On a chuck, a spring pushes a steel wedge up a slope. We need a small stop on the wedge's lower end that meets a fixed key and ends the travel.

Work from the edge where the wedge's sliding face meets its end face. The end face is square to the sliding face, 50 mm wide and 14.1 mm high. There the wedge's outer face begins, turned back by 45°. An M3 thread, 8 mm deep, sits in the middle of the end face, 11 mm from the datum edge. The key passes through an open slot in that face, up to 7.2 mm from the edge.

The spring pushes with about 6 N when the stop meets the key. It must not rub on the slope, and must not swing round on its single screw. It lives in coolant and fine swarf. 600 a year.

Six newtons is little, so sheet will do: 1.5 mm of 304, which coolant doesn't rust. It is laser-cut and bent once.

The plate is 45 mm wide, inside the wedge's 50. It starts 1 mm from the sliding face, clear of the slope, and still covers the key's path from 1 to 7.2 mm.

One screw would let it turn. The far edge is therefore bent by 45° to lie along the wedge's outer face, about 0.4 mm off it. If the plate starts to swing, that short leg touches and stops it. The bend has a 1.5 mm inside radius and begins level with the wedge's corner, so the plate beds flat on the end face.

The 3.2 mm hole is drilled after bending, which keeps its distance from the bend true. The leg's free corners are rounded by 1.5 mm for the operator's hands.

CAD program (OpenSCAD, mm):

```openscad
// End plate. Lies on the wedge's end face, z = 0, and is bent down, towards -z, along its outer face.

$fn = 96;

SLOPE = 45;
HEEL_CUT = 10;
PLATE_W = 45;
PLATE_T = 1.5;
PLATE_LEG = 6;
PLATE_BEND = 1.5;
PLATE_GAP = 1;
PLATE_CORNER = 1.5;
PLATE_KNEE = HEEL_CUT / cos(SLOPE) + 0.6;  // the bend clears the wedge's corner
PLATE_HOLE = 3.2;
PLATE_SCREW_Z = 11;

eps = 0.01;

function turned(x, y, angle) =
    [x * cos(angle) - y * sin(angle), x * sin(angle) + y * cos(angle)];

function arc(centre, r, from, to, steps = 12) =
    [for (i = [0 : steps]) centre + turned(r, 0, from + (to - from) * i / steps)];

module profile() {
    knee = [PLATE_KNEE, 0];
    bend = [PLATE_KNEE - PLATE_BEND * tan(SLOPE / 2), -PLATE_BEND];  // centre of the bend
    polygon(concat(
        [[PLATE_GAP, 0]],
        arc(bend, PLATE_BEND, 90, 90 - SLOPE),
        [knee + turned(PLATE_LEG, 0, -SLOPE), knee + turned(PLATE_LEG, PLATE_T, -SLOPE)],
        arc(bend, PLATE_BEND + PLATE_T, 90 - SLOPE, 90),
        [[PLATE_GAP, PLATE_T]]
    ));
}

// What rounding takes off the leg's corner at +y, in the leg's own frame
module corner_cut() {
    translate([PLATE_LEG - PLATE_CORNER, PLATE_W / 2 - PLATE_CORNER, -eps])
        linear_extrude(PLATE_T + 2 * eps)
            difference() {
                square(PLATE_CORNER + eps);
                circle(PLATE_CORNER);
            }
}

module plate() {
    difference() {
        rotate([90, 0, 0])
            linear_extrude(PLATE_W, center = true)
                profile();

        translate([PLATE_KNEE, 0, 0])
            rotate([0, SLOPE, 0]) {
                corner_cut();
                mirror([0, 1, 0]) corner_cut();
            }

        translate([PLATE_SCREW_Z, 0, -eps])
            cylinder(d = PLATE_HOLE, h = PLATE_T + 2 * eps);
    }
}

plate();
```
